- Carries the moving end of a cable drag chain behind a sheet-metal motor hood.
- Datum: hood's rear face, the height of the chain's seat, and the midpoint between two studs.
- Hood: M3 studs at x = ±6, 16 below the seat.
- Chain foot: rests on top, x = -9 to 12, from 3.5 to 37.5 behind the hood. Two M3 screws come from above at x = -4 and 6, 20.5 behind the hood.
- A bushed cable hole in the hood, 23 over its flange, is centred at x = -27, 11.5 above the seat. Keep clear of it.
- Load: 10 N down at the chain screws, reversing with each pass.
- Indoors. 300 a year.

A single bend does this job: a shelf for the chain and a flange down to the studs. I laser it from 1.52 mm DC01, fold it and powder coat it.

The shelf is 24 wide and 32 deep. The chain's foot overhangs the rear by 5.5, which does no harm because its screws are well inside. At 12 from the midpoint, the near edge stays 3.5 short of the cable bush's flange. The flange drops 24, leaving 8 below the stud holes' centres.

The sheet is too thin to thread, so the shelf has 4.2 holes for M3 clinch nuts and the chain screws need no spanner below.

10 N at 20.5 gives 205 N mm. Across the two 3.4 stud holes the section modulus is 17.2 x 1.52²/6 = 6.6 mm³: 31 MPa, low for a load that reverses.

The part in FreeCAD (millimetres):

```python
"""Chain bracket. Drawn from the top of its shelf, at the hood's back."""

import math
import FreeCAD as App
import Part
from FreeCAD import Vector

UP = Vector(0, 0, 1)
RIGHT = Vector(1, 0, 0)
FRONT = Vector(0, -1, 0)
CLEAR = {3: 3.4, 4: 4.5, 5: 5.5, 6: 6.6, 8: 9}
CLINCH_HOLE = {3: 4.2, 4: 5.4}
SHEET = 1.52
CHANNEL_W = 100
LIP_H = 22
RISER_TOP = 46
BRIDGE_Y = 462
BEAM_Z = 467
BEAM_TOP = BEAM_Z + CHANNEL_W / 2
X_FLOOR = BRIDGE_Y + LIP_H
HEAD_BACK = X_FLOOR - RISER_TOP
PILLAR_L = 75
HOOD_BACK = HEAD_BACK + PILLAR_L + SHEET
LINK_PITCH = 20
LINK_H = 22
LINK_BEND = 36
BEND_LINKS = 5
CHAIN_X = -117
CHAIN_Y = 535
CHAIN_LIFT = 0.5
CHAIN_END_HOLES = (19, 29)
CHAIN_AXIS = LINK_H / 2 + CHAIN_LIFT
CHAIN_LOW = BEAM_TOP + CHAIN_AXIS
CHAIN_RISE = sum(LINK_PITCH * math.sin(math.radians(LINK_BEND * (k + 0.5))) for k in range(BEND_LINKS))
CHAIN_HIGH = CHAIN_LOW + CHAIN_RISE
SHELF_Z, SHELF_X, SHELF_W, SHELF_L, SHELF_DROP = CHAIN_HIGH - CHAIN_AXIS, CHAIN_X - 25, 24, 32, 24
BRACKET_LINE = [(SHELF_L, 0), (0, 0), (0, -SHELF_DROP)]
SHELF_STUDS = [(SHELF_X + x, SHELF_Z - 16) for x in (-6, 6)]


def drill(part, points, normal, d, depth):
    """Drills into the face at each point, against its normal."""
    for p in points:
        part = part.cut(Part.makeCylinder(d / 2, depth, p, normal * -1))
    return part


def along_x(section, x0, x1):
    """Extrudes a section drawn in y and z."""
    return section.translated(RIGHT * x0).extrude(RIGHT * (x1 - x0))


def inside_line(line, t):
    """The line that runs t to the left of this one."""
    ways = [(b - a).normalize() for a, b in zip(line, line[1:])]
    lefts = [Vector(0, -w.z, w.y) for w in (ways[0], *ways, ways[-1])]
    return [p + (a + b) * (t / (1 + a.dot(b))) for p, a, b in zip(line, lefts, lefts[1:])]


def rounded(line, radius):
    """The edges of a line with an arc at each bend."""
    edges = []
    start = line[0]
    for a, p, b in zip(line, line[1:], line[2:]):
        u = (a - p).normalize()
        v = (b - p).normalize()
        half = u.getAngle(v) / 2
        reach = radius / math.tan(half)
        middle = p + (u + v).normalize() * (radius / math.sin(half) - radius)
        edges.append(Part.LineSegment(start, p + u * reach).toShape())
        edges.append(Part.Arc(p + u * reach, middle, p + v * reach).toShape())
        start = p + v * reach
    edges.append(Part.LineSegment(start, line[-1]).toShape())
    return edges


def folded(line, t=SHEET):
    """The section of a sheet whose outside follows the line, turning left at each bend."""
    outer = [Vector(0, y, z) for y, z in line]
    inner = inside_line(outer, t)
    edges = rounded(outer, 2 * t)
    edges.append(Part.LineSegment(outer[-1], inner[-1]).toShape())
    edges += rounded(inner[::-1], t)
    edges.append(Part.LineSegment(inner[0], outer[0]).toShape())
    return Part.Face(Part.Wire(edges))


bracket = along_x(folded(BRACKET_LINE), -SHELF_W / 2, SHELF_W / 2)
bracket = drill(bracket, [Vector(x - SHELF_X, 0, z - SHELF_Z) for x, z in SHELF_STUDS], FRONT, CLEAR[3], SHEET)
bracket = drill(bracket, [Vector(CHAIN_X - x - SHELF_X, CHAIN_Y - HOOD_BACK, 0) for x in CHAIN_END_HOLES], UP, CLINCH_HOLE[3], SHEET)

result = bracket
Part.show(result)
```
